Seal for the end joints of an actuator's cover tube, where the tube meets a casting. Positions are from the tube's axis, x across and y up.

- Tube end: 58 mm wide from y -27 to 21.5, corners of radius 5. A ridge on top, 28 mm wide at its root and 30 at its crest, reaches y 26.5.
- Openings to keep free: x ±19.5 from y -24 to 18.5, and x ±11.5 up to y 24. A guide slides through the larger one with 0.15 mm of play.
- Four M5 screws at x ±24, y 17 and -19 close the joint.
- Metal lands hold the faces 1.2 mm apart. They lie at x ±19.8 to 25.75, from y 7.4 to 16.7 and from -18.7 to -9.4.
- Grease inside, mud and water outside: IP67 at rest, -40 to +85 °C.
- Both tube ends need one: 40,000 a year.

The metal lands set the gap at 1.2 mm, so the sheet's thickness decides the squeeze. Sheet of 1.6 mm is pressed by 0.4, or 25%, however hard the screws are tightened. Nitrile rubber withstands the grease, in a grade that stays soft in the cold. The part is flat, so a steel-rule die cuts it in one stroke.

The rubber runs outside the screws and lands. One window, 52 mm wide from y -19 to 17, clears all four lands and opens the screw holes toward the inside. The strips at the sides are 3 mm wide, and the narrowest web, above the upper screws, is about 2 mm.

Squeezed rubber spreads. The 2.6 mm strip below the guide's opening grows to 2.6 x 1.6 / 1.2 = 3.5 mm, about 0.4 a side. The window therefore stands back 0.4 mm from that opening and from the slot above it. Cut flush, the rubber would bulge into the guide's path.

The part in build123d (millimetres):

```python
"""Tube gasket."""

from build123d import *

GASKET = 1.6
TUBE_W, TUBE_TOP, TUBE_BOTTOM, TUBE_R = 58, 21.5, -27, 5
RIDGE_W, RIDGE_ROOT, RIDGE_Y = 30, 28, 26.5
PORT_X, PORT_YS = 24, (17, -19)
TUBE_WALL = 3
PORT_BOSS = 4.5
PORT_REACH = 9
PORT_M = 5
PORTS = [(side * PORT_X, y) for y in PORT_YS for side in (1, -1)]
TRACK_X, TRACK_TOP, TRACK_BOTTOM = PORT_X - PORT_BOSS, TUBE_TOP - TUBE_WALL, TUBE_BOTTOM + TUBE_WALL
SLOT_W, SLOT_Y, SLOT_H = 23, 22, 2  # for the limit board
CUT = Mode.SUBTRACT


def passage(gap):
    """The way for the nut guide and the limit board through the housing's face and the gaskets."""
    with BuildSketch(mode=Mode.PRIVATE) as way:
        with Locations((0, TRACK_BOTTOM - gap)):
            Rectangle(2 * (TRACK_X + gap), TRACK_TOP - TRACK_BOTTOM + 2 * gap, align=(Align.CENTER, Align.MIN))
        Rectangle(SLOT_W + 2 * gap, SLOT_Y + SLOT_H + gap, align=(Align.CENTER, Align.MIN))
        fillet(vertices(), 0.5)
    return way.sketch


def tube_outline():
    with BuildSketch(mode=Mode.PRIVATE) as outline:
        with Locations((0, (TUBE_TOP + TUBE_BOTTOM) / 2)):
            RectangleRounded(TUBE_W, TUBE_TOP - TUBE_BOTTOM, TUBE_R)
        Polygon((-RIDGE_ROOT / 2, TUBE_TOP), (RIDGE_ROOT / 2, TUBE_TOP), (RIDGE_W / 2, RIDGE_Y), (-RIDGE_W / 2, RIDGE_Y), align=None)  # dovetail ridge
        fillet(vertices().filter_by(lambda v: abs(v.X) <= RIDGE_W / 2), 0.8)
    return outline.sketch


def tube_section(port_d):
    with BuildSketch(mode=Mode.PRIVATE) as inside:
        for width, y0, y1 in ((2 * TRACK_X, TRACK_BOTTOM, TRACK_TOP), (TUBE_W - 2 * TUBE_WALL, PORT_YS[1] + PORT_REACH, PORT_YS[0] - PORT_REACH),
                              (SLOT_W - 4, 0, SLOT_Y), (SLOT_W, SLOT_Y, SLOT_Y + SLOT_H)):
            with Locations((0, (y0 + y1) / 2)):
                Rectangle(width, y1 - y0)
        fillet(vertices(), 0.4)
    with BuildSketch(mode=Mode.PRIVATE) as section:
        add(tube_outline())
        add(inside.sketch, mode=CUT)
        with Locations(*PORTS):
            Circle(port_d / 2, mode=CUT)
    return section.sketch


with BuildPart() as gasket:
    with BuildSketch():  # it runs outside the screws and the lands
        add(tube_section(PORT_M + 0.1))
        add(passage(0.4), mode=CUT)  # room to spread
        with Locations((0, sum(PORT_YS) / 2)):
            Rectangle(TUBE_W - 2 * TUBE_WALL, PORT_YS[0] - PORT_YS[1], mode=CUT)
    extrude(amount=GASKET)

result = gasket.part
```
